This is the body of a 205 mm plate-camera lens, 33.4 mm long to keep its two glass cells apart; each end takes an M42 × 0.5 spigot 4.2 mm long, with a 34 mm nose beyond it. Measured from the front face, an iris cup of 39.96 mm diameter sits from 10.4 to 17.8 mm, lined up by an M1.4 screw 19.2 mm off the axis and clamped from behind by an M41 × 0.5 ring, while an aperture ring of 44 mm bore and 5.4 mm width turns outside, centred at 15.1 mm and read against a fixed mark. Two opposite 2.2 mm pins join ring and iris through the wall and travel 78° between stops that take 2 N m, and the rear screws lightproof into an M45 × 0.75 flange with at most 6 mm of barrel behind its face; 1,000 a year, outdoors.

Free-cutting brass tube, turned in two chuckings, tumbled and blackened, gives fine threads and true bores.

- **Iris seat:** a ledge with a 35.5 mm bore clears the cell nose and carries the tapped M1.4 hole. The 40 mm bore ends 0.3 mm below the cup's top, so the clamping ring presses on the cup alone.
- **Stops:** two slots, 2.5 mm wide, are sawn between drilled ends. The end centres lie at ±38.6°, which lets a 2.2 mm pin travel ±39°. At 2 N m one pin presses with 91 N on 1.96 × 2.2 mm of wall, about 21 MPa.
- **Aperture ring:** it runs on 43.92 mm against a step with an undercut corner and 0.1 mm of end play. A 3 mm engraved line is the index.
- **Flange:** a 46.6 mm collar seats 5.1 mm from the rear end, ahead of 4.5 turns of thread and a plain tip that leads it in.

The wall is thinnest, 0.65 mm, where two thread reliefs meet.

The part in FreeCAD (millimetres):

```python
"""Barrel."""

import math
import FreeCAD as App
import Part
from FreeCAD import Vector

LENGTH = 40
TUBE_D = 44  # bore of the iris ring
RUN = 0.08  # play of the running fits, taken off the shaft; the iris ring is greased, all inside runs dry
EDGE = 0.15  # broken edges
LEAD = 0.3  # chamfer where a thread or a fit begins
RELIEF_W = 0.9  # groove at the end of a thread
RELIEF_IN = 0.3
BARREL_D = TUBE_D - RUN
BAND_H = 5.7  # front cell, flush with the barrel
RIM_H = 0.9
CELL_THREAD = 42
V_SLOPE = math.tan(math.radians(30))  # flank of threads and engraved lines
LOCK_THREAD = 41
TRAVEL = 78
PIVOT_SEAT = 40
PIVOT_FLOOR = 1.5
ROOM_H = 1
KEY_R = 19.2
KEY_THREAD = 1.4
DRIVE_H = 3.8
DRIVE_SCREW_Z = 2.2
WAVE_H = 1.1
FOOT_W = 5.4
END_PLAY = 0.1  # between the ring and the barrel's shoulder
TICK_DEEP = 0.25
SCREWS = 2  # the second lies opposite, so that the ring can't cock
SCREW_D = 2.2
BARREL_L = LENGTH - BAND_H - RIM_H
BACK_D, COVE = 44.5, 0.8  # behind the iris ring, which runs against the step
UNDERCUT_D, UNDERCUT_W = 43.6, 0.5  # keeps that step's corner clear
COLLAR_D, COLLAR_Z, COLLAR_H = 46.6, 26, 2.3  # seats on the camera's flange
MOUNT_PITCH = 0.75
MOUNT_D, MOUNT_ROOT = 44.9, 43.95  # 6g: pitch diameter 44.44
MOUNT_RELIEF_D, MOUNT_LEAD = 43.6, 0.3
TIP_D, TIP_H = 43.7, 0.8  # leads the thread into the flange
SOCKET_L, THROAT_D, LEDGE_D, LEDGE_H = 6, 41, 35.5, 2
SLOT_Z, SLOT_W = 15.1, 2.5  # middle of the iris ring; slots for the drive screws
SLOT_END = TRAVEL / 2 - math.degrees((SLOT_W - SCREW_D) / BARREL_D)  # centre of a slot's round end
INDEX_Z, INDEX_L = 9, 3  # index line of the scale
LOCK_GAP = 0.3  # under the lock ring, which so clamps the cup alone
SHOULDER_Z = SLOT_Z + FOOT_W / 2 + END_PLAY
COLLAR_TOP = COLLAR_Z + COLLAR_H
MOUNT_Z, MOUNT_TOP = COLLAR_TOP + RELIEF_W, BARREL_L - TIP_H
DRIVE_Z = SLOT_Z - DRIVE_SCREW_Z
PIVOT_Z = DRIVE_Z - ROOM_H - PIVOT_FLOOR
LOCK_Z = DRIVE_Z + DRIVE_H + WAVE_H
STEP_Z = LOCK_Z - LOCK_GAP
SIDES = [360 * k / SCREWS for k in range(SCREWS)]


def land(d, z0, z1, start=0, end=0):
    """(diameter, z) points of a turned cylinder with a chamfer at either end; a bore's chamfers are negative."""
    return [(d - 2 * start, z0)] * bool(start) + [(d, z0 + abs(start)), (d, z1 - abs(end))] + [(d - 2 * end, z1)] * bool(end)


def section(outside, inside):
    """Half section of a turned piece between its two outlines."""
    points = [Vector(d / 2, 0, z) for d, z in outside + inside[::-1]]
    return Part.Face(Part.makePolygon(points + points[:1]))


def thread_groove(crest_d, root_d, pitch, bottom, top):
    """The turns of a right-hand 60 degree groove, from top down to bottom or just past it."""
    mouth = crest_d / 2 + math.copysign(pitch / 20, crest_d - root_d)
    flat, half = pitch / 16, pitch / 16 + abs(mouth - root_d / 2) * V_SLOPE
    points = [
        Vector(root_d / 2, 0, -flat),
        Vector(mouth, 0, -half),
        Vector(mouth, 0, half),
        Vector(root_d / 2, 0, flat),
    ]
    profile = Part.makePolygon(points + points[:1])
    helix = Part.Wire(Part.makeHelix(pitch, pitch, root_d / 2))
    turn = helix.makePipeShell([profile], True, True)
    return [turn.translated(Vector(0, 0, top - pitch * (k + 1))) for k in range(math.ceil((top - bottom) / pitch))]


def v_line(start, end, out):
    """An engraved line between two points of a face; out points away from the metal."""
    way = end - start
    side = way.cross(out).normalize() * (2 * TICK_DEEP * V_SLOPE)
    root, mouth = start - out * TICK_DEEP, start + out * TICK_DEEP
    return Part.Face(Part.makePolygon([root, mouth - side, mouth + side, root])).extrude(way)


BARREL_OUTSIDE = (
    land(BARREL_D, 0, SHOULDER_Z - UNDERCUT_W, EDGE / 2)
    + land(UNDERCUT_D, SHOULDER_Z - UNDERCUT_W, SHOULDER_Z)
    + land(BACK_D, SHOULDER_Z, COLLAR_Z)
    + land(COLLAR_D, COLLAR_Z, COLLAR_TOP, EDGE, EDGE)
    + land(MOUNT_RELIEF_D, COLLAR_TOP, MOUNT_Z)
    + land(MOUNT_D, MOUNT_Z, MOUNT_TOP, MOUNT_LEAD, (MOUNT_D - TIP_D) / 2)
    + land(TIP_D, MOUNT_TOP, BARREL_L, 0, EDGE)[1:]
)
BARREL_INSIDE = (
    land(CELL_THREAD, 0, SOCKET_L - RELIEF_W, -EDGE)
    + land(CELL_THREAD + RELIEF_IN, SOCKET_L - RELIEF_W, SOCKET_L)
    + land(THROAT_D, SOCKET_L, PIVOT_Z - LEDGE_H)
    + land(LEDGE_D, PIVOT_Z - LEDGE_H, PIVOT_Z)
    + land(PIVOT_SEAT, PIVOT_Z, STEP_Z, 0, -LEAD)
    + land(LOCK_THREAD + RELIEF_IN, STEP_Z, STEP_Z + RELIEF_W)
    + land(LOCK_THREAD, STEP_Z + RELIEF_W, BARREL_L - SOCKET_L, 0, -LEAD)
    + land(CELL_THREAD + RELIEF_IN, BARREL_L - SOCKET_L, BARREL_L - SOCKET_L + RELIEF_W)
    + land(CELL_THREAD, BARREL_L - SOCKET_L + RELIEF_W, BARREL_L, 0, -EDGE)
)

barrel = section(BARREL_OUTSIDE, BARREL_INSIDE).revolve(Vector(0, 0, 0), Vector(0, 0, 1), 360)
cove_edges = [
    e
    for e in barrel.Edges
    if isinstance(e.Curve, Part.Circle)
    and abs(e.Curve.Center.z - COLLAR_Z) < 0.01
    and abs(e.Curve.Radius - BACK_D / 2) < 0.01
]
barrel = barrel.makeFillet(COVE, cove_edges)
for turn in thread_groove(MOUNT_D, MOUNT_ROOT, MOUNT_PITCH, MOUNT_Z, BARREL_L):
    barrel = barrel.cut(turn)

slot = Part.makeCylinder(TUBE_D, SLOT_W, Vector(0, 0, SLOT_Z - SLOT_W / 2), Vector(0, 0, 1), 2 * SLOT_END)
slot_end = Part.makeCylinder(SLOT_W / 2, TUBE_D, Vector(0, 0, SLOT_Z), Vector(1, 0, 0))
for side in SIDES:  # slots for the drive screws, whose round ends are the stops
    barrel = barrel.cut(slot.rotated(Vector(0, 0, 0), Vector(0, 0, 1), side - SLOT_END))
    for end in (-SLOT_END, SLOT_END):
        barrel = barrel.cut(slot_end.rotated(Vector(0, 0, 0), Vector(0, 0, 1), side + end))

barrel = barrel.cut(Part.makeCylinder(KEY_THREAD / 2, LEDGE_H, Vector(KEY_R, 0, PIVOT_Z - LEDGE_H)))
barrel = barrel.cut(
    v_line(Vector(-BARREL_D / 2, 0, INDEX_Z), Vector(-BARREL_D / 2, 0, INDEX_Z + INDEX_L), Vector(-1, 0, 0))
)

result = barrel
Part.show(result)
```
